Needed: 80 a year of an upright for the rear corners of a printer's hood, one piece that serves left and right. It stands on the frame, flush with the frame's end face and rear face. Heights are from its foot, depths from the rear face.
- Roof rail: its underside is 584 up. M5 screws come down from it at depths 10 and 70, 10 from the end face.
- Foot: a steel tab on the end face, with M5 screws at depth 30, 20 and 40 up.
- Cable shelf: a bar between the two uprights that ends 20 inside the end face. It has M5 threads in its end at depths 10 and 30, 142 up.
- Door hinges: M5 screws in the end face at depth 70, 89, 109, 498 and 518 up.
- Rear window: one M5 screw in the rear face, 23 up.
- Loads: roof about 80 N, shelf about 40 N, door pull 30 N.

The screw lines at 10, 30 and 70 mm fall on the 20 mm grid of a 20 x 80 profile with 6 mm slots. Hinges, foot tab and window therefore need only nuts or strips in the slots. The post is sawn from 6063-T6 to 584 mm and anodised black. Its two outer cores are tapped M5, 15 mm deep, at the top for the roof rail.

The shelf's screws have to pass through the post. Two 5.5 mm holes cross it at 142 mm, with 9.5 mm counterbores 6 mm deep. The slot's floor lies at 5.5 mm, so the heads sit on solid metal just below it. The counterbores are cut from both sides. That costs a second set-up but lets the same piece stand at either end, and 8 mm of web is left between them.

The model, in FreeCAD:

```python
"""Rear hood post. Drilled for the chain shelf, and counterbored from both sides so that it serves at either end.

The foot is at z = 0 and the rear face at x = 40, so a depth from the rear face is 40 - x.
TOP_Z (the post's foot), ROOF_Z and SHELF_Z are heights over the ground that the printer stands on.
"""

import FreeCAD as App
import Part
from FreeCAD import Vector

CLEAR = 5.5
HEAD = 8.5
GRID, MOUTH, LIP, WIDE, KNEE, FLOOR, CORE, TAP, WEB = 20, 6.2, 1.5, 11, 3.2, 5.5, 4.2, 5, 1.7
UP = Vector(0, 0, 1)
BACK = Vector(0, 1, 0)
BOTH = (-1, 1)


def cells(count):
    return [(k - (count - 1) / 2) * GRID for k in range(count)]


TOP_Z = 1744
HOOD_SINK = 6  # counterbores of the hood's butt joints
ROOF_Z = 2348
EAVES_Z = ROOF_Z - GRID
OUTER_CORES = cells(4)[::3]
SHELF_Z = 1896  # top of the bar that the long cable chain lies on

length = EAVES_Z - TOP_Z
w, h = 4 * GRID / 2, GRID / 2


def prism(points):
    """A bar of the post's length through corners (x, y)."""
    corners = [Vector(x, y, 0) for x, y in points]
    return Part.Face(Part.makePolygon(corners + corners[:1])).extrude(UP * length)


def slot_corners():
    """A T-slot as (across, depth under the face)."""
    half = [(MOUTH / 2, -1), (MOUTH / 2, LIP), (WIDE / 2, LIP), (WIDE / 2, KNEE), (WIDE / 2 - FLOOR + KNEE, FLOOR)]
    return half + [(-a, d) for a, d in half[::-1]]


# A slotted profile, with a core hole in each cell and hollows between them
bar = Part.makeBox(2 * w, 2 * h, length, Vector(-w, -h, 0))
bar = bar.makeFillet(LIP, [e for e in bar.Edges if abs(e.Length - length) < 1e-5])

slot = prism(slot_corners())
front_slots = [slot.translated(Vector(x, -h, 0)) for x in cells(4)]
side_slot = slot.translated(Vector(0, -w, 0))
cuts = front_slots + [s.rotated(Vector(0, 0, 0), UP, 180) for s in front_slots]
cuts += [side_slot.rotated(Vector(0, 0, 0), UP, angle) for angle in (90, 270)]

neck, room, knee = GRID / 2 - WIDE / 2 - WEB, FLOOR, KNEE + 0.45 * WEB
arm = [(room, h - knee - room + neck), (neck, h - knee), (neck, h - WEB), (-neck, h - WEB), (-neck, h - knee), (-room, h - knee - room + neck)]
hollow = prism(arm + [(-a, -b) for a, b in arm])
cuts += [hollow.translated(Vector(x, 0, 0)) for x in cells(3)]
cuts += [Part.makeCylinder(CORE / 2, length, Vector(x, 0, 0)) for x in cells(4)]
bar = bar.cut(cuts)

# The cores that are tapped at its end
bar = bar.cut([Part.makeCylinder(TAP / 2, 3 * TAP, Vector(x, 0, length - 3 * TAP)) for x in OUTER_CORES])

# Joint screws
z = SHELF_Z - GRID / 2 - TOP_Z
for x in cells(4)[2:]:
    bar = bar.cut(Part.makeCylinder(CLEAR / 2, 2 * h, Vector(x, -h, z), BACK))
    for s in BOTH:
        bar = bar.cut(Part.makeCylinder(HEAD / 2 + 0.5, HOOD_SINK, Vector(x, s * h, z), BACK * -s))

result = bar.removeSplitter()
Part.show(result)
```
